- Closes the greasing window of a knife head. Users open it about every 50 hours of running with one hex key, while the head hangs in the router.
- Datum: the centre of a recess in the housing's front, 43 x 35 mm, 2 deep, with 4 mm corner radii.
- Four M3 threads in the recess floor, on a 35 x 27 mm rectangle about the centre.
- The window is 22 x 23 mm, centred 2.5 mm to the left.
- It keeps grease in and cutting dust out; there is no pressure and no load.
- It should be easy to spot.
- 300 a year.

With no load and a flat seat, a plain sheet does the job: 1 mm aluminium 5052, laser-cut and painted orange-brown so that it stands out from the housing. There is nothing to bend and no tool to pay for.

The outline is 42.5 x 34.5 mm, so it drops into the recess with 0.25 mm all round, which also leaves room for paint. It overlaps the window by at least 5.7 mm on every side. That is enough to hold back grease and chips without a gasket.

Four 3.4 mm holes match the threads. The sheet lies 1 mm below the housing's face, and M3 button heads stand about 0.65 mm proud of it.

CAD program (build123d, mm):

```python
"""Service cover."""

from build123d import *

M3_CLEAR = 3.4
RECESS_W = 43
RECESS_H = 35
RECESS_R = 4
COVER_T, COVER_GAP, COVER_SCREWS = 1, 0.25, (35, 27)


def square(w, h, x=0.0, y=0.0):
    return [(x + i * w / 2, y + j * h / 2) for i in (-1, 1) for j in (-1, 1)]


COVER_HOLES = square(*COVER_SCREWS)

with BuildPart() as cover:
    with BuildSketch():
        RectangleRounded(RECESS_W - 2 * COVER_GAP, RECESS_H - 2 * COVER_GAP, RECESS_R)
        with Locations(*COVER_HOLES):
            Circle(M3_CLEAR / 2, mode=Mode.SUBTRACT)
    extrude(amount=COVER_T)

result = cover.part
```
